- Where a steering link joins a flat steering arm, this part holds the link's ball joint off the arm.
- An M12 bolt passes through arm, spacer and ball.
- The ball is 16 mm wide across its flats, with a 12 mm bore and flats of about 15 mm diameter.
- The eye round the ball is 12 mm thick and 32 mm across; within a diameter of 25 mm each face is sunk by 0.6 mm. It must rock 13° each way without touching anything.
- Link force up to 2.5 kN; the bolt clamps the stack solid.
- Low down between the front wheels, in mud and water.
- Volume: 600 a year.

Tilted by 13°, the eye's rim reaches 6 cos 13° + 16 sin 13° = 9.4 mm from the ball's centre. With the ball directly on the arm there would be only 8 mm, and the rim would strike. A spacer 8 mm high makes that 16 mm, which leaves over 6 mm to spare for caked mud. More height would only lengthen the lever with which the link bends the bolt.

The outside is 18 mm. It covers the ball's whole flat, and at its edge the eye's sunk face rises to 5.4 / cos 13° + 9 tan 13° = 7.6 mm, just under the spacer's face at 8. A spacer wider than 21 mm would be touched. The bore of 12.5 mm clears the M12 bolt.

It is a plain ring, so it is drilled on the bar, parted off and faced in free-cutting steel, then tumbled to take off the burrs and zinc plated.

The part in CadQuery (millimetres):

```python
"""Link spacer."""

import cadquery as cq

SPACER_H = 8
SPACER_D = 18


def make_ring(outer, inner, height):
    return cq.Workplane("XY").circle(outer / 2).circle(inner / 2).extrude(height)


LINK_SPACER = (SPACER_D, 12.5, SPACER_H)

result = make_ring(*LINK_SPACER)
```
